- Brings nitrogen from the customer's line into a flow controller's body.
- Datum: joint face with the body, on the gas axis; distances run towards the line.
- Line side: 1/4 inch male face seal, 9/16-18 thread, sealing bead 7.85 across at 25.2.
- Body side: 10 bore behind a screen with 9 clear. Four M3 socket screws on a 19.4 square (heads 5.5 x 3); two 2.5 dowels, 2.5 proud, at ±10.6 and 5.8 above the axis.
- Seal: nickel ring 11 x 15 with an outer keeper 17.4 x 19.8, 0.8 thick, pinched to 0.64. The body's sealing edge is 12.7 across; land 0.3 wide.
- Cover tab: lies on top, 12.7 above the axis; M3 screw at 5.3.
- The panel lies 12.7 below the axis.
- 34.5 bar, high-purity gas, no plating. 3,000 a year.

Flange and fitting are one piece of 316L, so no weld or extra joint lies in the gas. The fitting is turned from bar, then the flange is milled to 25.4 square, which just reaches panel and cover tab. It is 9.5 thick.

The screw heads sit in open notches 3.3 deep, so the 3 high heads stay below the flange's front face. Between the upper notches 12 of the top stays whole for the cover's tab and its tapped hole.

The joint face has a recess 0.64 deep for the ring, with a deeper moat from 13.3 to 20.1 across. The moat's inner edge lies 0.3 outside the body's 12.7 edge, and those two edges pinch the nickel. The keeper lies loose in the 0.94 deep moat and takes no screw force.

The 4.6 bore opens at 45 degrees to 10 at the recess floor, so the screen's whole 9 lies open to the gas. The jet parts from so steep a wall; it is the screen's resistance that spreads it.

CAD program (build123d, mm):

```python
"""Inlet block."""

from math import radians, tan
from build123d import *

HEIGHT = 25.4
AXIS = HEIGHT / 2
PITCH = {2: 0.4, 3: 0.5, 4: 0.7}
TAP_DEPTH = 5
M3_CLEAR = 3.4
CHAMFER = 0.3
FITTING = 15.7
THREAD_D = 14.29
RELIEF = 2.5
NOSE_D, NOSE, BORE = 12.2, 4.8, 4.6
BEAD_D, BEAD_H, BEAD_W = 7.85, 0.4, 1.4
FLANGE_T, FLANGE_D, FLANGE_PITCH = 9.5, 34, 19.4
NOTCH_D, NOTCH_FLOOR = 7.4, 6.2
DOWEL_PILOT = 2.35
FREE = (2.53, 3)
FLANGE_DOWEL_PITCH = 21.2
FLANGE_DOWEL_Z = 5.8
BLOCK_RING = (11, 15)
KEEPER = (17.4, 19.8)
SEAL_GAP = 0.64
SEAL_PLAY = 0.3
GROOVE_W = 1
GROOVE_H = 0.3
LAND = 0.3
MOAT = SEAL_GAP + GROOVE_H  # keepers are as thick as their rings and lie in a moat
BYPASS_D = 10
TAB_SCREW = 5.3


def spin(*profile, mode=Mode.ADD):
    """Revolves (radius, z) points about z into the piece that is being built."""
    with BuildSketch(Plane.XZ) as section:
        Polygon(*profile, align=None)
    revolve(section.sketch, Axis.Z, mode=mode)


def drilled(d, depth):
    """A blind hole down from z = 0, with the drill's point."""
    with BuildPart() as p:
        spin((0, 0), (0, -depth - d / 2 * tan(radians(20))), (d / 2, -depth), (d / 2, 0))
    return p.part


def tapped(d, depth):
    with BuildPart() as p:
        add(drilled(d - PITCH[d], depth + 3 * PITCH[d]))
        Cylinder(d / 2, depth, align=(Align.CENTER, Align.CENTER, Align.MAX))
    return p.part


def pocket(d, depth):
    with BuildPart() as p:
        Cylinder(d / 2, depth, align=(Align.CENTER, Align.CENTER, Align.MAX))
    return p.part


def reamed(d, depth):
    with BuildPart() as p:
        add([drilled(DOWEL_PILOT, depth + 0.5), pocket(d, depth)])
    return p.part


def groove_d(seal, side):
    """The groove in a recess (side 1) lies outside the land, the one in the flat face opposite (side -1) inside it."""
    return sum(seal) / 2 + side * (GROOVE_W + LAND)


def block_recess():
    with BuildPart() as p:
        edge, wall = (groove_d(BLOCK_RING, 1) - GROOVE_W) / 2, (KEEPER[1] + SEAL_PLAY) / 2
        spin((0, 0), (0, -SEAL_GAP), (edge, -SEAL_GAP), (edge, -MOAT), (wall, -MOAT), (wall, 0))
    return p.part


def grid(dx, dy, x=0, y=0):
    """The corners of a rectangle about (x, y); two points if one side is 0."""
    return list(dict.fromkeys((x + i * dx / 2, y + j * dy / 2) for i, j in ((-1, -1), (1, -1), (1, 1), (-1, 1))))


def sink(feature, face, places=((0, 0),)):
    """Cuts a feature into a face of the piece that is being built."""
    with Locations(*[face.location * Pos(place) for place in places]):
        add(feature, mode=Mode.SUBTRACT)


UNDERSIDE = Plane((0, 0, 0), (-1, 0, 0), (0, 0, -1))


def fitting():
    face, nose, thread = FITTING - BEAD_H, NOSE_D / 2, THREAD_D / 2
    with BuildPart() as p:
        with BuildSketch(Plane.XZ):
            with BuildLine():
                wall = Polyline(((BEAD_D - BEAD_W) / 2, face), (BORE / 2, face), (BORE / 2, 0), (nose, 0), (nose, RELIEF),
                                (thread, RELIEF), (thread, FITTING - NOSE - thread + nose), (nose, FITTING - NOSE),
                                (nose, face - CHAMFER), (nose - CHAMFER, face), ((BEAD_D + BEAD_W) / 2, face))
                ThreePointArc(wall @ 1, (BEAD_D / 2, FITTING), wall @ 0)
            make_face()
        revolve(axis=Axis.Z)
    return p.part


FLANGE_DOWELS = grid(FLANGE_DOWEL_PITCH, 0, 0, FLANGE_DOWEL_Z)

with BuildPart() as p:
    with BuildSketch():
        Rectangle(HEIGHT, HEIGHT)
        Circle(FLANGE_D / 2, mode=Mode.INTERSECT)
        with Locations(grid(FLANGE_PITCH, FLANGE_PITCH)):
            Circle(M3_CLEAR / 2, mode=Mode.SUBTRACT)
    extrude(amount=FLANGE_T)
    with BuildSketch(Plane.XY.offset(NOTCH_FLOOR)):  # notches for the screw heads
        with Locations(grid(FLANGE_PITCH, FLANGE_PITCH + NOTCH_D)):
            SlotCenterToCenter(NOTCH_D, NOTCH_D, rotation=90)
    extrude(amount=FLANGE_T, mode=Mode.SUBTRACT)
    add(fitting().moved(Pos(0, 0, FLANGE_T)))
    cone = SEAL_GAP + (BYPASS_D - BORE) / 2  # opens onto the screen, which evens out the jet
    spin((0, 0), (BYPASS_D / 2 + SEAL_GAP, 0), (BORE / 2, cone), (BORE / 2, FLANGE_T), (0, FLANGE_T), mode=Mode.SUBTRACT)
    sink(block_recess(), UNDERSIDE)
    sink(reamed(*FREE), UNDERSIDE, FLANGE_DOWELS)
    sink(tapped(3, TAP_DEPTH), Plane((0, AXIS, TAB_SCREW), z_dir=(0, 1, 0)))

result = p.part
```
